Here is the drive screw of a bellows valve. It turns 1.5 times, pushes a non-turning stem through a loose 6 mm ball, and pulls it back up. Datum is the ball's centre with the valve open; up is positive.

- Stem head: 7.6 mm diameter, from -2.0 to -3.4 mm. Below it, a 4.2 mm neck to -6.1 mm. Lift it with two 2 x 10 mm spring pins.
- Bonnet: 13.5 mm bore up to -1.5 mm, then a stop cone rising at 30° from square to the axis. After that, 3/8-24 UNF thread up to +15.6 mm.
- Handwheel: 6.35 mm blind bore from +22.6 to +36.1 mm. An M4 set screw at +28.6 mm stops 2.5 mm from the axis.
- Nothing may reach below -7.0 mm.

Thrust: 2,400 N. Hand torque: 2 N m. The thread is greased, in air; the bonnet is 316. Make 5,000 a year.

The ball sets the material. In a 118° cone it touches along a circle 9.7 mm long, and 2,400 N gives about 1,800 MPa there. So the screw is 17-4PH hardened to 40 HRC. That also gives the spring pins hard holes. It doesn't keep the screw from galling in the 316 bonnet: the grease does, so the thread must never run dry. It is turned, milled and drilled while soft.

The foot is a 13 mm cup with a 7.8 mm bore over the stem's head. Two cross holes, 3.2 mm either side of the axis, put the pins under the head and beside the neck. Spot faces let the pins sit flush, so they clear the bonnet's bore.

The cup's coned shoulder meets the bonnet's cone as the upper stop. The ball bears above the thread relief, so closing thrust goes straight into the 14 mm thread.

The 6.25 mm shank slides into the wheel. A flat 2.5 mm from the axis and 6 mm long takes the set screw.

The model, in CadQuery:

```python
"""Actuator, the drive screw. The solid's Z = 0 is the cup's foot, 6.7 mm below the ball's centre; up is positive.

SEAT_APEX, TIP_Z, HOLDER_Z, STEM_Z, BALL_Z, PIN_Z, ACTUATOR_Z and WHEEL_Z count from the underside of the valve's body.
"""

import cadquery as cq
from math import radians, sin, tan

INCH = 25.4
DRIVE_D, DRIVE_P = 9.53, INCH / 24  # 3/8-24 UNF
FINE_RELIEF = 1.6
TURNS = 1.5  # from open to shut
STROKE = TURNS * DRIVE_P
SLOPE = tan(radians(30))  # of the cup's shoulder and the bonnet's stop cone
CONE = 118  # of the cup's floor, the ball's pocket and the valve's seat far below
POINT = 1 / tan(radians(CONE / 2))
BREAK = 0.3  # broken edges
SEAT_APEX = 10.4
TIP_NOSE = 3
TIP_PROUD = 2.4
HOLDER_H = 4.8
TIP_Z = SEAT_APEX + TIP_NOSE / 2 * POINT + STROKE
HOLDER_Z = TIP_Z + TIP_PROUD
STEM_D = 7.6
STEM_L = 28.6
STEM_HEAD_T = 1.4
BALL_D, BALL_SUNK = 6, 1  # the ball lies in a seat of its own radius
PIN_D = 2
PIN_L = 10
PIN_OFFSET, PIN_PLAY, PIN_SPOT_D = 3.2, 0.3, 2.5
STEM_Z = HOLDER_Z + HOLDER_H
GROOVE_TOP = STEM_L - STEM_HEAD_T
BALL_Z = STEM_Z + STEM_L - BALL_SUNK + BALL_D / 2
PIN_Z = STEM_Z + GROOVE_TOP - PIN_PLAY - PIN_D / 2
CUP_D, CUP_H, CUP_BORE, CUP_DEPTH, CUP_PIN_Z = 13, 5.3, STEM_D + 0.2, 5, 2
BALL_POCKET, DRIVE_RELIEF_D = BALL_D + 0.1, 8.1
ACTUATOR_Z = PIN_Z - CUP_PIN_Z
CUP_APEX = BALL_Z + BALL_D / 2 / sin(radians(CONE / 2)) - ACTUATOR_Z
CUP_TOP = CUP_H + (CUP_D - DRIVE_D) / 2 * SLOPE
HUB_BORE = 6.35
SHANK_D, SHANK_FOOT = HUB_BORE - 0.1, 23.9
ACTUATOR_L, FLAT_X, FLAT_L, CENTRE_D, CENTRE_DEPTH = 41.6, 2.5, 6, 2.3, 2
WHEEL_Z = 73.3
SCREW_Z = 6
FLAT_Z = WHEEL_Z + SCREW_Z - ACTUATOR_Z


def half(*steps):
    """Half section of a round piece, from (diameter, height) corners."""
    return cq.Workplane("XZ").polyline([(d / 2, z) for d, z in steps]).close()


thread_foot, thread_top = CUP_TOP + FINE_RELIEF, SHANK_FOOT - (DRIVE_D - SHANK_D) / 2
actuator = half(
    (CUP_BORE, BREAK), (CUP_BORE + 2 * BREAK, 0), (CUP_D - 2 * BREAK, 0), (CUP_D, BREAK),
    (CUP_D, CUP_H), (DRIVE_D, CUP_TOP), (DRIVE_RELIEF_D, CUP_TOP), (DRIVE_RELIEF_D, thread_foot), (DRIVE_D, thread_foot),
    (DRIVE_D, thread_top), (SHANK_D, SHANK_FOOT), (SHANK_D, ACTUATOR_L - BREAK), (SHANK_D - 2 * BREAK, ACTUATOR_L), (CENTRE_D, ACTUATOR_L),
    (0, ACTUATOR_L - CENTRE_DEPTH), (0, CUP_APEX), (BALL_POCKET, CUP_APEX - BALL_POCKET / 2 * POINT),
    (BALL_POCKET, CUP_DEPTH + (CUP_BORE - BALL_POCKET) / 2 * POINT), (CUP_BORE, CUP_DEPTH),
).revolve(360, (0, 0, 0), (0, 1, 0))

# the pins go in flush with the spot faces
actuator = (
    actuator.copyWorkplane(cq.Workplane("YZ", origin=(CUP_D / 2, 0, CUP_PIN_Z)))
    .pushPoints([(side * PIN_OFFSET, 0) for side in (-1, 1)])
    .cboreHole(PIN_D, PIN_SPOT_D, (CUP_D - PIN_L) / 2, CUP_D)
)

# flat for the set screw
flat = cq.Workplane("XY", origin=(FLAT_X + SHANK_D / 2, 0, FLAT_Z)).box(SHANK_D, SHANK_D, FLAT_L)
actuator = actuator.cut(flat)

result = actuator
```
